- Fills all the chest windows of a toy robot with tinted, glowing panes, and holds the two lamps behind them.
- Datum: x across from the middle, y up from the waist seam, z forward from the plane where the torso halves meet.
- Windows: four in a row at y 39 to 49, out to x ±19; one each side at x 31 to 38, y 38 to 54; one each side at x 9 to 15, y 13 to 28; round ones, 6 across, at (±28.7, 20.2).
- The shell's inner face is sculpted, and lies at z 45 behind the middle of the row.
- Lamps: 3 mm LEDs with a 3.8 flange, 5.2 high, on (±5.8, 44).
- Keep clear of screw posts, about 6 across, at (±24.5, 7.6) and (±24, 66.5), and of a cross rib at y 7.6.
- It carries no load. Indoor use; 100,000 a year.

Ten separate panes would mean ten small pieces to place and cement. One liner that follows the inside of the chest covers them all.

I mould it in tinted polystyrene, which is clear, stiff and easy to cement; it carries no load, so its brittleness does not matter. The outer face is the shell's inner face moved in by 0.1 mm, so the sculpted shape itself locates the liner. The wall is 1.2 mm.

The outline runs from y 10.8 to 57 and out to x ±41. It takes in every window and passes the four posts and the rib. The rim stops at z 19, leaving the space behind for wiring.

Two tubes grow back from the middle panes to z 34. Their bores start at 3.2 and narrow a little, so the core pins draw and each LED centres itself as it goes in. Its flange stops on the tube's end. The bore is still about 0.1 mm wider than the lamp at the lamp's tip and does not grip it, so a drop of glue at the flange keeps it in. The bores end about 1.3 mm short of the front face, so the lamps shine straight into the panes.

CAD program (CadQuery, mm):

```python
"""Chest lens. One tinted liner behind all the windows of the chest."""

import math
import cadquery as cq

WALL = 1.5
THIN_WALL = 1.2
DRAFT = 1.2
PIN_DRAFT = 0.6
PLAY = 0.1
CHEST = [(30, 24), (41.5, 28, 8), (42, 56), (39.5, 70, 9), (22, 73)]
CHEST_DEPTH, CHEST_FRONT, CHEST_LEAN = 46.5, (-1.4, 1.4, 38.6, 51), (0, 0, 5, 4)
PANES = [(x, 44, w, 9.2) for x, w in ((-16, 5.6), (-5.8, 7), (5.8, 7), (16, 5.6))]
BELLY = [(31, 0), (33.6, 5), (36.8, 17), (38, 38)]
POD = [(22, 14.5, 4), (27.5, 10.4, 4), (36.4, 11, 4), (42.4, 19, 6), (42, 44), (22, 44)]
POD_FACETS = [((22, 26, 33.6), (35, 26, 28.4), (22, 14, 31.4)), ((35, 26, 28.4), (35, 14, 26.2), (42, 26, 15))]
KEEL = [(11, 3.2), (20, 27), (20, 44)]
KEEL_FACE = ((0, 31, 45.2), (5, 31, 45.2), (0, 5, 36.8))
KEEL_TOP = ((0, 31.4, 45.2), (5, 31.4, 45.2), (0, 40, 42))
KEEL_SIDE = ((6.8, 5, 36.8), (11.2, 31, 45.2), (18, 27, 35.6))
LINER = [(14, 10.8, 3), (32.5, 14.6, 3), (41, 32, 3), (41, 57, 3)]
LINER_FOOT = 19
CHEST_LEDS, CHEST_LED_SEAT = [pane[:2] for pane in PANES[1:3]], 34  # behind the two middle panes
LED_D = 3


def slope(degrees):
    return math.tan(math.radians(degrees))


def flip(points):
    return [(-p[0], *p[1:]) for p in points]


def both(half):
    """The whole of a symmetric outline, from its right half."""
    return [*half, *flip([p for p in half[::-1] if p[0]])]


def pair(points):
    return [points, flip(points)]


def corners(points, inset):
    """Each corner of an outline moved in by inset, with the way in and the way out of it, anticlockwise."""
    if sum(a[0] * b[1] - a[1] * b[0] for a, b in zip(points, [*points[1:], points[0]])) < 0:
        points = points[::-1]
    spots = [cq.Vector(p[0], p[1], 0) for p in points]
    for k, point in enumerate(points):
        come, go = (spots[k] - spots[k - 1]).normalized(), (spots[(k + 1) % len(spots)] - spots[k]).normalized()
        yield point, spots[k] + cq.Vector(0, 0, 1).cross(come + go) * (inset / (1 + come.dot(go))), come, go


def ring(points, z=0, inset=0, r=0, wall=0):
    """The outline as a wire at height z, moved in by wall + inset. A corner without a radius of its own takes r."""
    drawn, moved = list(corners(points, 0)), list(corners(points, wall + inset))
    room = lambda row, k: 0.47 * min((row[k][1] - row[k - 1][1]).Length, (row[k][1] - row[(k + 1) % len(row)][1]).Length)
    ends, edges = [], []
    for k, (point, spot, come, go) in enumerate(moved):
        turn = math.atan2(come.cross(go).z, come.dot(go))
        half, sign, radius = math.tan(abs(turn) / 2), math.copysign(1, turn), point[2] if len(point) > 2 else r
        spot = spot + cq.Vector(0, 0, z)
        if radius == 0 or half < 0.02 or min(radius, room(drawn, k) / half) - sign * wall < 0.25:
            ends.append((spot, spot))
            continue
        radius = min(max(min(radius, room(drawn, k) / half) - sign * (wall + inset), 0.15), room(moved, k) * 1.04 / half)
        ends.append((spot - come * (radius * half), spot + go * (radius * half)))
        middle = spot + (go - come).normalized() * (radius * (math.hypot(1, half) - 1))
        edges.append((k, cq.Edge.makeThreePointArc(ends[-1][0], middle, ends[-1][1])))
    edges += [(k + 0.5, cq.Edge.makeLine(ends[k][1], ends[(k + 1) % len(ends)][0])) for k in range(len(ends))]
    return cq.Wire.assembleEdges([edge for _, edge in sorted(edges, key=lambda e: e[0])])


def facet(points):
    """The plane through three points, facing the pull."""
    a, b, c = (cq.Vector(*p) for p in points)
    normal = (b - a).cross(c - a)
    return cq.Plane(origin=a, normal=normal if normal.z > 0 else normal * -1)


def pad(points, top, wall=0, base=0, facets=()):
    """A drafted block. facets: planes that slice it."""
    low, high = base - (wall > 0), top - wall
    block = cq.Solid.makeLoft([ring(points, z, (z - base) * slope(DRAFT), wall=wall) for z in (low, high)], True)
    for plane in facets:
        waste = cq.Workplane(facet(plane)).workplane(offset=-wall).box(200, 200, 100, centered=(True, True, False))
        block = block.cut(waste.val())
    return block.Solids()[0]


def dome(points, top, crown, wall, full=1.0, lean=(0, 0, 0, 0)):
    """A sculpted swell, lofted from the outline to the flat crown (x0, x1, y0, y1). full: 0.7 is an ellipse, 2 a rounded box."""
    spots = ring(points, r=60, wall=wall).positions([k / 56 for k in range(56)])
    foot = (min(p.x for p in spots), max(p.x for p in spots), min(p.y for p in spots), max(p.y for p in spots))
    low, high = -1.0, top - wall
    knee = [side + way * (extra + top * slope(2)) for side, way, extra in zip(foot, (1, -1, 1, -1), lean)]
    sections = []
    for t in (0, 0.04, 0.1, 0.19, 0.33, 0.5, 0.67, 0.81, 0.9, 0.96, 1):
        weights = ((1 - t) ** 2, 2 * full * t * (1 - t), t * t)
        x0, x1, y0, y1, z = (
            sum(w * v for w, v in zip(weights, column)) / sum(weights)
            for column in zip((*foot, low), (*knee, high - 0.15), (*crown, high))
        )
        placed = [
            cq.Vector(
                x0 + (p.x - foot[0]) * (x1 - x0) / (foot[1] - foot[0]),
                y0 + (p.y - foot[2]) * (y1 - y0) / (foot[3] - foot[2]),
                z,
            )
            for p in spots
        ]
        sections.append(cq.Wire.assembleEdges([cq.Edge.makeSpline(placed, periodic=True, parameters=list(range(57)))]))
    return cq.Solid.makeLoft(sections)


def drum(profile, wall):
    """Half of a round body whose axis lies in the parting plane; its end faces have draft."""
    (r0, start), (r1, end) = profile[0], profile[-1]
    outline = both([(r0, start - 3), *profile, (r1, end + 3)])
    moved = [(spot.y, -spot.x) for _, spot, _, _ in corners(outline, wall) if spot.x > 0]
    reach = max(r for r, _ in profile) + 4
    frame = both([(reach, start + 0.02), (reach, end - 0.02)])
    body = (
        cq.Workplane("YZ")
        .polyline([(moved[0][0], 0), *moved, (moved[-1][0], 0)])
        .close()
        .revolve(360, (0, 0, 0), (1, 0, 0))
    )
    return body.val().intersect(pad(frame, reach, wall)).Solids()[0]


def studs(spots, d, low, high, draft=PIN_DRAFT):
    """Round pins or holes, d across at low; a positive draft narrows them toward high."""
    cone = cq.Solid.makeCone(d / 2, d / 2 - (high - low) * slope(draft), high - low)
    return (
        cq.Workplane("XY", origin=(0, 0, low))
        .pushPoints(spots)
        .eachpoint(lambda loc: cone.moved(loc), useLocalCoordinates=True)
    )


def chest(wall):
    return dome(both(CHEST), CHEST_DEPTH, CHEST_FRONT, wall, full=1.55, lean=CHEST_LEAN)


def pods(wall):
    return [pad(side(POD), 45, wall, facets=[side(f) for f in POD_FACETS]) for side in (list, flip)]


def keel(wall):
    return pad(both(KEEL), 50, wall, facets=[KEEL_FACE, KEEL_TOP, *pair(KEEL_SIDE)])


def liner_body(wall=0):
    gap = WALL + PLAY + wall
    breast = chest(gap).fuse(drum(BELLY, gap), *pods(gap), keel(gap))
    return cq.Workplane(obj=breast).intersect(cq.Workplane(obj=pad(both(LINER), 50, wall, base=LINER_FOOT)))


# the room of the shell, less the bosses that stand in it
room = liner_body(THIN_WALL).cut(studs(CHEST_LEDS, LED_D + 2, CHEST_LED_SEAT, 50, -DRAFT))

lens = (
    liner_body()
    .cut(room)
    .cut(studs(CHEST_LEDS, LED_D + 2 * PLAY, CHEST_LED_SEAT - 1, CHEST_LED_SEAT + 9.4))
)

result = lens
```
